- Job: the toothed plate that drives a rubber track on a firefighting robot.
- Track: drive lugs at 65 mm pitch, measured at mid-thickness of the 12 mm belt. Each lug is 22 high, 30 wide across the track, about 24 long at its base and 13 at its tip.
- Two separate cheeks, 238 in diameter, carry the belt's inner face. Their rims stand 34 apart with the toothed plate between them.
- Hub: 56 spigot, with six M8 screws on an 80 circle that clamp cheeks and plate together. The cheeks seat on the plate out to 100 diameter.
- Torque: 110 N m continuous, 240 N m peak, both ways, at up to 120 rpm.
- Grit, mud and water get between lugs and teeth.
- 400 a year.

Grit between rubber and steel makes this a wear part, so it is cut from 20 mm plate of 450 HB. A laser gives the whole outline without a gear cutter; only the screw holes are drilled.

The belt's mid-line runs at 119 + 6 = 125 mm radius, and 2π × 125 / 65 gives twelve teeth. The pockets go down to 95 mm radius, 2 below the lug tips. They widen from 20 at the floor to about 36 at the rim, so lugs enter freely and dirt has somewhere to go.

If one tooth took the whole peak, 240 N m / 0.125 m = 1.9 kN at its tip, its 30 mm root would see about 16 MPa. There is strength to spare, so six curved openings take out nearly 1 kg. They leave 10 mm of web under the pockets. The bore is 56.4, an easy fit on the spigot.

The part in CadQuery (millimetres):

```python
"""Sprocket."""

import math
import cadquery as cq

CLEAR = {3: 3.4, 4: 4.5, 5: 5.5, 6: 6.6, 8: 9, 10: 11, 12: 13.5}


def polar(at, length, angle):
    return at[0] + length * math.cos(math.radians(angle)), at[1] + length * math.sin(math.radians(angle))


LUG_H = 22
SPROCKET_R = 119
SPROCKET_T = 20
TEETH = 12
SPOKES = 6
SPROCKET_SLOT = (76, 18, 32)
SPROCKET_BORE = 56
SPROCKET_PCD = 80


def around(tool, count):
    """Copies of a tool about the axis, the first one half a step round."""
    return (
        cq.Workplane("XY")
        .polarArray(0, 180 / count, 360, count)
        .eachpoint(lambda loc: tool.val().moved(loc))
    )


def spoke_openings(radius, width, sweep):
    """A spoke stands under every second tooth."""
    half, r = sweep / 2, width / 2
    inner, outer = radius - r, radius + r
    opening = (
        cq.Workplane("XY")
        .moveTo(*polar((0, 0), inner, -half))
        .threePointArc((inner, 0), polar((0, 0), inner, half))
        .threePointArc(polar(polar((0, 0), radius, half), r, half + 90), polar((0, 0), outer, half))
        .threePointArc((outer, 0), polar((0, 0), outer, -half))
        .threePointArc(polar(polar((0, 0), radius, -half), r, -half - 90), polar((0, 0), inner, -half))
        .close()
        .extrude(SPROCKET_T)
    )
    return around(opening, SPOKES)


root = SPROCKET_R - LUG_H - 2
gap = (
    cq.Workplane("XY")
    .polyline([(root, -10), (SPROCKET_R + 4, -20), (SPROCKET_R + 4, 20), (root, 10)])
    .close()
    .extrude(SPROCKET_T)
    .edges("|Z and <X")
    .fillet(6)
)

result = (
    cq.Workplane("XY")
    .circle(SPROCKET_R)
    .circle((SPROCKET_BORE + 0.4) / 2)
    .polarArray(SPROCKET_PCD / 2, 0, 360, 6)
    .circle(CLEAR[8] / 2)
    .extrude(SPROCKET_T)
    .cut(around(gap, TEETH))
    .cut(spoke_openings(*SPROCKET_SLOT))
)
```
